Up to 2,000 times a year, a robot arm's first wrist joint needs a cover that also carries the socket of the tool's cable. From the point where the side port's axis (+x) meets the joint's axis, the 64 mm housing ends in a plane through z = 27.5 that rises at 13° toward the port, under a gasket 2 mm thick when closed. Pillars on a 51 mm circle at 60°, 180° and 300° have shoulders at z = 38.25 and 4.2 mm collars 2 mm high for M3 screws. The socket has an M10 thread 4.5 mm long, a 12 mm flange and a nut 12 mm across flats and 2 mm thick. Two other joints of the arm take the same cover without a socket. Splashes are common.

Since two more joints want this cover plain, one mould should serve all three. I mould the lid in PP and drill the socket's hole afterwards.

The hole is 10.2 mm for the M10 thread. It stands square to the top, which slopes by 4°, so that flange and nut bear evenly. I place it 13 mm off the axis, at right angles to the port's direction. There the nut's corners stay about 3.5 mm from the nearest screw notch. The 2 mm wall and the 2 mm nut use 4 mm of the 4.5 mm thread.

The rest follows from the housing. A lip with 0.4 mm of play covers the gasket, and the step behind it leaves the gasket its 2 mm. Three notches with 2 mm floors let the pillars' collars come through, so the screws tighten on steel. The walls have 1.5° of draft.

The socket's hole and the three collars' holes lie inside the gasket, and each has a gap of 0.1 mm all round that would let splashes in. So I specify a 1 mm bead of non-hardening butyl sealant, which sticks to PP where silicone does not, under the socket's flange and on the lid round each collar, laid before nut and screws are tightened. Flange and screw heads then press it into the gaps. The plain lids need it round their collars too, and whoever takes a lid off renews it there.

The part in CadQuery (millimetres):

```python
"""Socket lid. The lid of wrist 1 takes the tool line's socket"""

from math import radians, sin, cos, tan
import cadquery as cq

GAP = 0.5  # between a housing and what it turns
WEB = 6.5
COLLAR = 3
SPLINE_PILOT = 2
BRIM = 2
PLATE_T = 4
PLATE_PILOT = 1.5
PILLAR_COLLAR = 4.2
STANDOFF = 20
BOARD_T = 1.6
POST_ANGLES = (60, 180, 300)
LID_WALL, LID_DRAFT, LID_TILT, LIP_H, LIP_PROUD, LIP_DROP, LIP_PLAY = 2, 1.5, 4, 4, 1.7, 0.3, 0.4
LID_NOTCH = 6.6
GASKET_FITTED = 2


class Size:
    """One size of joint. Heights run along its axis from the side port's centre toward the lid."""

    def __init__(self, d, end, rim, slope, top, crown, spline_w, roller_w, stack, winding, headroom):
        self.d, self.rim, self.slope, self.top, self.crown = d, rim, slope, top, crown
        self.pcd = d - 13
        mouth = -end
        seam = mouth - GAP
        spline = seam + COLLAR - SPLINE_PILOT
        roller = spline + spline_w
        brim = roller + GAP + roller_w
        web = brim + BRIM
        floor = web + WEB
        stator = floor + GAP + winding
        rear = stator + stack + winding + 1
        plate = rear + PLATE_PILOT
        deck = plate + PLATE_T
        board = deck + STANDOFF
        self.lid_seat = board + BOARD_T + headroom


SMALL = Size(d=64, end=44.85, rim=27.5, slope=13, top=45, crown=6.5,
             spline_w=6, roller_w=8, stack=12, winding=3.5, headroom=12)
LINE_HOLE = 10.2
LINE_IN_AT = (0, -13)


def taper(length, angle):
    """What draft takes off a diameter over this length."""
    return 2 * length * tan(radians(angle))


def sloped(z, angle):
    """A plane through z on the axis that rises toward +x."""
    a = radians(angle)
    return cq.Plane(origin=(0, 0, z), xDir=(cos(a), 0, sin(a)), normal=(-sin(a), 0, cos(a)))


def above(plane, offset=0):
    """A block that covers everything above a plane."""
    return cq.Workplane(plane).workplane(offset=offset).rect(200, 200).extrude(100)


def cone(d, top_d, height, z=0):
    return cq.Workplane(obj=cq.Solid.makeCone(d / 2, top_d / 2, height, cq.Vector(0, 0, z)))


def lid_dome(s, inset):
    """The lid's outside with its three screw notches, or, inset by a wall, its inside."""
    low = s.rim - s.d / 2 * tan(radians(s.slope)) - 3
    height, d = s.top + 5 - low, s.d + 0.6 - 2 * inset
    notch_w = LID_NOTCH + 1.6 * inset
    notches = (
        cq.Workplane("XY", origin=(0, 0, s.lid_seat + LID_WALL - inset))
        .polarArray(s.pcd / 2 + 6, POST_ANGLES[0], 360, len(POST_ANGLES))
        .slot2D(12 + notch_w, notch_w)
        .extrude(14, taper=-2)
    )
    return (
        cone(d, d - taper(height, LID_DRAFT), height, low)
        .cut(above(sloped(s.top - inset, LID_TILT)))
        .faces(">Z").edges().fillet(s.crown - inset)
        .cut(notches)
    )


def lid_skin(s):
    d = s.d + 2 * (LIP_PROUD + 0.5)
    return (
        cone(d, d - taper(s.top + 5, 0.8), s.top + 5)
        .cut(above(sloped(s.rim + LIP_H, s.slope)))
        .faces(">Z").edges().fillet(1)
        .union(lid_dome(s, 0))
        .intersect(above(sloped(s.rim - LIP_DROP, s.slope)))
    )


def lid_room(s):
    """The lid's inside, and the step that takes the gasket and the housing's rim."""
    collars = (
        cq.Workplane("XY", origin=(0, 0, s.lid_seat))
        .polarArray(s.pcd / 2, POST_ANGLES[0], 360, len(POST_ANGLES))
        .circle((PILLAR_COLLAR + 0.2) / 2)
        .extrude(LID_WALL)
    )
    return (
        cq.Workplane("XY")
        .circle(s.d / 2 + LIP_PLAY)
        .extrude(s.top + 5)
        .cut(above(sloped(s.rim, s.slope), GASKET_FITTED))
        .union(lid_dome(s, LID_WALL))
        .union(collars)
    )


def lid(s):
    return lid_skin(s).cut(lid_room(s))


result = (
    lid(SMALL)
    .copyWorkplane(cq.Workplane(sloped(SMALL.top, LID_TILT)))
    .pushPoints([LINE_IN_AT])
    .hole(LINE_HOLE, 2 * LID_WALL)  # sealed with butyl at assembly, as are the collars' holes
)
```
